A coil spring presses each drive wheel of a robot to the floor, and this part keeps the spring's foot centred on the block below. The spring has 3 mm wire, an inside diameter of 26 mm and closed ends, stands directly on the block's flat top and pushes with about 115 N at rest and up to 210 N at its shortest; the block offers one M6 thread on the spring's axis, and tilts by up to 6° as the wheel moves. The parts at the spring's upper end come down to 30 mm above the block when the spring is shortest, and the yearly need is 200.

Since the spring stands on the block itself, this piece carries no weight. It only resists the small side force of a tilted spring, which is greatest when the spring is shortest: at most 210 N × sin 6° = 22 N. Aluminium is ample, and a plain round shape can be turned from bar and parted off in one chucking.

I make it a cone. Its foot is 25 mm across, which leaves 0.5 mm all round inside the spring, so the coil is centred but slides on by hand. It narrows to 21 mm at the top, so that the upper coils don't rub when the block tilts.

At 8 mm high it reaches well past the closed end turn of 3 mm wire. With a button head on top it ends about 11 mm above the block, well below the limit. A 6.6 mm bore takes the M6 screw, and the flat top gives its 10.5 mm head a full seat.

CAD program (CadQuery, mm):

```python
"""Spring seat."""

import cadquery as cq

CLEAR = {3: 3.4, 4: 4.5, 5: 5.5, 6: 6.6, 8: 9}  # clearance holes, ISO 273
SPRING_D = 32
SPRING_WIRE = 3
SPRING_SEAT_H = 8


def seat_profile():
    """A cone that centres the foot of a wheel's spring."""
    foot = SPRING_D / 2 - SPRING_WIRE - 0.5
    return [(CLEAR[6] / 2, SPRING_SEAT_H), (foot - 2, SPRING_SEAT_H), (foot, 0), (CLEAR[6] / 2, 0)]


profile = seat_profile()

result = cq.Workplane("XZ").polyline(profile).close().revolve(360, (0, 0, 0), (0, 1, 0))
```
